Cardboard dust must stay out of a robot joint whose printed cap is taken off for service. The cap closes a cast barrel, 178 mm outside with an 8 mm wall, cut off at a slope of 0.35 to 1, and presses on the seal with an edge 3 mm wide along the outside. Four feet on the cap, 7.2 mm across, land on lugs 9 mm wide and hold the gap at 1.4 mm; in the sloping plane they lie 59.9 mm from the centre along the slope and 56.6 mm across it. The seal is needed 120 times a year.

The cap's feet fix the gap, so the seal only has to fill it softly. Closed-cell EPDM foam of 2 mm is squeezed by 30 % in 1.4 mm, which closes small errors of a printed edge without pushing the thin cap out of shape.

A round barrel cut on a slope gives an ellipse. The outline is 188 x 177.4 mm, 0.3 mm inside the barrel's edge so that no foam stands out, and the inner edge follows the wall 0.5 mm beyond its inside. That makes a band just over 8 mm wide, wider than the cap's edge needs but easy to lay by hand.

At each foot an eye 12 mm across is added, with a 7.6 mm hole. The foot passes through it with 0.2 mm all round and stands on metal, and the four eyes keep the ring in place while the cap goes on. It is cut by laser, without a die.

CAD program (build123d, mm):

```python
"""Large gasket."""

import math
from types import SimpleNamespace as Sizes
from build123d import *

PASTE_GAP = 0.2
BAND = 3.5


def collar(band, bore, depth, row, screw, length, count, key, keyed):
    """A coupling: a spigot in a collar, held by a ring of radial countersunk screws under a band, so far from the mouth.
    Square keys (side, length), driven into the spigot with retaining compound, bear with their flat sides in slots of the collar and take the torque; they stand unevenly, so that it fits one way only"""
    return Sizes(band=band, outside=band - 4, land=band - 2 * BAND, bore=bore, cored=bore - 8, depth=depth, row=row, screw=screw, length=length, count=count,
                 key=key, key_angles=[360 * k / count for k in keyed])


LARGE_COLLAR, ELBOW_COLLAR = collar(178, 160, 16, 9, 5, 14, 16, (10, 14), (0, 3, 5, 8, 11, 14)), collar(152, 134, 16, 9, 5, 14, 12, (10, 14), (0, 2, 5, 7, 9))
WRIST_COLLAR = collar(102, 86, 12, 6.2, 4, 10, 8, (8, 10), (0, 2, 4, 5))
BEARINGS = {"698": (8, 19, 6), "6802": (15, 24, 5), "6804": (20, 32, 7), "6805": (25, 37, 7), "6806": (30, 42, 7),
            "6807": (35, 47, 7), "6808": (40, 52, 7), "6810": (50, 65, 7)}
SLANT = 0.35
GASKET = 2
ROUND_BOARD = Sizes(name="Drive board", plate="Cable plate", d=110, hole=34, circle=76, hub=52, grommet=28, plug=46, fused_plug=48, poles=5.7, mated=23, core=2.3, lead=7, tie=63, tie_pitch=3, bus=3,
                    pegs={"power in": 10.87, "power out": 10.87, "motor": 10.87})  # to each side of a 5.7 mm pitch power socket
SMALL_BOARD = Sizes(name="Wrist board", plate="Wrist cable plate", d=72, hole=18, circle=44, hub=28, grommet=16, plug=30, fused_plug=30.5, poles=3, mated=17, core=1.4, lead=3.5, tie=41, tie_pitch=2.2, bus=2.5, pegs={})
PCB = 1.6
SPACER = 10
LARGE = Sizes(name="Large", collar=LARGE_COLLAR, d=178, wall=8, end=103, branch=123, top=104, seam=98, edge=13, blend=9, lug=(80, 9, 4, 16),
              gear=40, hat=True, ratio=160, seat=170, mount=(158, 6, 55, 12), throat=147, inner=135, cup=102, out=(120, 6, 40, 16), dish=132, web=6,
              tie=(136, 4, 12), spline=135, pilot=140, o_ring=143, window=(22, 38, 6.5), pole=2.8, stator=110, can=117, rotor=66, hub=60, rotor_seat=46, shaft_bore=32, tube=30, tube_wall=2.5,
              front="6810", rear="6808", steady="6806", seal=(72, 8), brake=90, encoder=56, board=ROUND_BOARD,
              z_flange=21, z_seat=60, z_ring=83, z_spline=60, plate=6, z_boss=74, z_stator=(78, 116), z_wall=(120, 130), brake_h=20, wave=14,
              rated=586, peak=840, tilt=849, motor="5.5 Nm 1.8 kW", holding=6)
ELBOW = Sizes(name="Elbow", collar=ELBOW_COLLAR, d=152, wall=5, end=84, branch=98, top=91, seam=82, edge=12, blend=6, lug=(67, 9, 4, 16),
              gear=32, hat=False, ratio=120, seat=138, mount=(127, 5, 25, 10), throat=117, inner=90, cup=82, out=(74, 6, 20, 12), dish=98, web=6,
              tie=(106.5, 4, 20), spline=115, pilot=92, o_ring=95, window=(22, 30, 6.5), pole=1.8, stator=90, can=98, rotor=54, hub=50, rotor_seat=38, shaft_bore=27, tube=25, tube_wall=2.5,
              front="6808", rear="6807", steady="6805", seal=(62, 7), brake=90, encoder=52, board=ROUND_BOARD,
              z_flange=9, z_seat=22, z_ring=56, z_spline=46, plate=5, z_boss=62, z_stator=(65, 97), z_wall=(100, 109), brake_h=14, wave=11,
              rated=280, peak=455, tilt=310, motor="3.2 Nm 800 W", holding=4)
WRIST = Sizes(name="Wrist", collar=WRIST_COLLAR, d=102, wall=4, end=57, branch=67, top=80, seam=62, edge=18, blend=4, lug=(44, 9, 3, 12),
              gear=20, hat=False, ratio=100, seat=93, mount=(85, 4, 16, 8), throat=77, inner=56, cup=51, out=(41, 4, 12, 10), dish=58, web=5,
              tie=(68.5, 3, 16), spline=75, pilot=56, o_ring=58, window=(13, 20, 4), pole=1.8, stator=57, can=62, rotor=33, hub=30, rotor_seat=23, shaft_bore=16, tube=15, tube_wall=1,
              front="6805", rear="6804", steady="6802", seal=(38, 4), brake=54, encoder=32, board=SMALL_BOARD,
              z_flange=7, z_seat=15, z_ring=24, z_spline=32, plate=4, z_boss=45, z_stator=(47, 70), z_wall=(72, 81), brake_h=12, wave=8,
              rated=64, peak=105, tilt=90, motor="0.8 Nm 280 W", holding=1)
HAT = Sizes(z_spline=(3, 20), z_rim=(50, 54), race=137, bore=108, pilot=105, o_ring=107, boss=39, z_boss=9, wave_seat=48, neck=52, recess=130, rim_play=0.4, press=0.06)  # press: on the tube, which the hub still grips when warm
PILOT = 2
INNER_NOSE = 3
TUBE_RELIEF = 0.2
for J in (LARGE, ELBOW, WRIST):
    J.z_teeth = HAT.z_spline[1] if J.hat else J.z_spline - PILOT - 1
    J.z_wave = (J.z_teeth - J.wave, J.z_teeth)
    J.z_steady = (HAT.z_boss if J.hat else J.z_wave[0]) + 1
    J.z_gear = HAT.z_rim[1] if J.hat else J.z_spline
    J.z_seal = J.z_gear + 0.5 - (0 if J.hat else PILOT)
    J.z_neck = J.z_gear - PILOT if J.hat else J.z_teeth
    J.turns = J.ratio + 1 if J.hat else -J.ratio
    J.z_front = J.z_boss - BEARINGS[J.front][2]
    J.z_rear = J.z_wall[1] - 2 - BEARINGS[J.rear][2]
    J.z_brake = J.z_wall[1] + J.brake_h
    J.z_encoder = J.z_brake + PCB + 1
    J.z_board = J.z_brake + PCB + SPACER
    J.z_reader = J.z_board + PCB + SPACER
    J.z_plate = J.z_reader + PCB
    J.z_land = J.z_seal - 0.5 + J.seal[1]
    J.wave_seat = HAT.wave_seat if J.hat else J.hub - 2
    J.brake_seat = BEARINGS[J.rear][0] - 1
    J.encoder_seat = J.brake_seat - 1
    J.boss = BEARINGS[J.rear][1] + 6
    J.flange = J.throat - PASTE_GAP
    J.tube_l = J.z_reader - 1 + INNER_NOSE
    J.way = J.tube - 2 * J.tube_wall
    J.stem = J.tube - TUBE_RELIEF
UP = Vector(0, 0, 1)


def pilot_drill(d):
    """The drill that goes before a reamer."""
    return round(d - 0.2, 1) if d < 13 else round(d) - 0.5


def polar(r, angle, z=0):
    return Vector(r * math.cos(math.radians(angle)), r * math.sin(math.radians(angle)), z)


def bolt_circle(d, count, z, start=0):
    return [polar(d / 2, start + 360 * k / count, z) for k in range(count)]


def outline(points, plane=Plane.XY):
    """A closed polygon as a face on that plane."""
    corners = [p for p, q in zip(points, [*points[1:], points[0]]) if math.dist(p, q) > 1e-9]
    twice_area = sum(p[0] * q[1] - q[0] * p[1] for p, q in zip(corners, [*corners[1:], corners[0]]))
    return plane * Face(Wire.make_polygon(corners if twice_area > 0 else corners[::-1]))


def half_section(profile):
    """(diameter, z) corners as the face that is revolved about Z."""
    return outline([(d / 2, z) for d, z in profile], Plane.XZ)


def drill(bores):
    """Cuts those holes in the part that is being built."""
    tools = []
    for b in bores:
        side = [(b.d, b.depth), (0, b.depth + (0 if b.through else b.d / 2 / math.tan(math.radians(b.point / 2))))]
        if b.tap:
            side = [(b.tap, 0), (b.tap, b.tap_depth), *([(0, b.depth)] if b.through else [(b.d, b.tap_depth), *side])]
        elif b.ream and not b.through:
            pilot = pilot_drill(b.d)
            side = [(b.d, 0), (b.d, b.depth), (pilot, b.depth), (pilot, b.depth + 0.5), (0, side[1][1] + 0.5)]
        elif b.sink:
            side = [(b.sink + 1.5, -2), (b.sink + 1.5, -0.75), (b.d, (b.sink - b.d) / 2), *side]
        elif b.counterbore:
            side = [(b.counterbore[0], 0), b.counterbore, (b.d, b.counterbore[1]), *side]
        else:
            side = [(b.d, 0), *side]
        tools.append(Plane(b.at, z_dir=b.along) * Solid.revolve(half_section([(0, side[0][1]), *side]), 360, Axis.Z))
    if tools:
        add(tools, mode=Mode.SUBTRACT)


def plate(face, thickness, bores=()):
    with BuildPart() as piece:
        extrude(face, thickness, dir=UP)
        drill(bores)
    return piece.part


def seam(J, slant=SLANT):
    """The plane on which a housing ends and its cap's gasket lies."""
    return Plane((0, 0, J.seam - slant * J.d / 2), x_dir=(1, 0, slant), z_dir=(-slant, 0, 1))


def lug_points(J, slant=SLANT):
    return [Vector(p.X, p.Y, seam(J, slant).origin.Z + slant * p.X) for p in bolt_circle(2 * J.lug[0], 4, 0, 45)]


CAP_FOOT = 3.2


def gasket_face(J, slant=SLANT):
    stretch, base = math.hypot(1, slant), seam(J, slant)
    eyes = [base.to_local_coords(p) for p in lug_points(J, slant)]
    with BuildSketch() as gasket:
        Ellipse((J.d / 2 - 0.3) * stretch, J.d / 2 - 0.3)
        Ellipse((J.d / 2 - J.wall - 0.5) * stretch, J.d / 2 - J.wall - 0.5, mode=Mode.SUBTRACT)
        with Locations(*eyes):
            Circle(J.lug[1] / 2 + 1.5)
            Circle((J.lug[2] + CAP_FOOT + 0.4) / 2, mode=Mode.SUBTRACT)
    return gasket.face()


J = LARGE
slant = SLANT

result = plate(gasket_face(J, slant), GASKET)
```
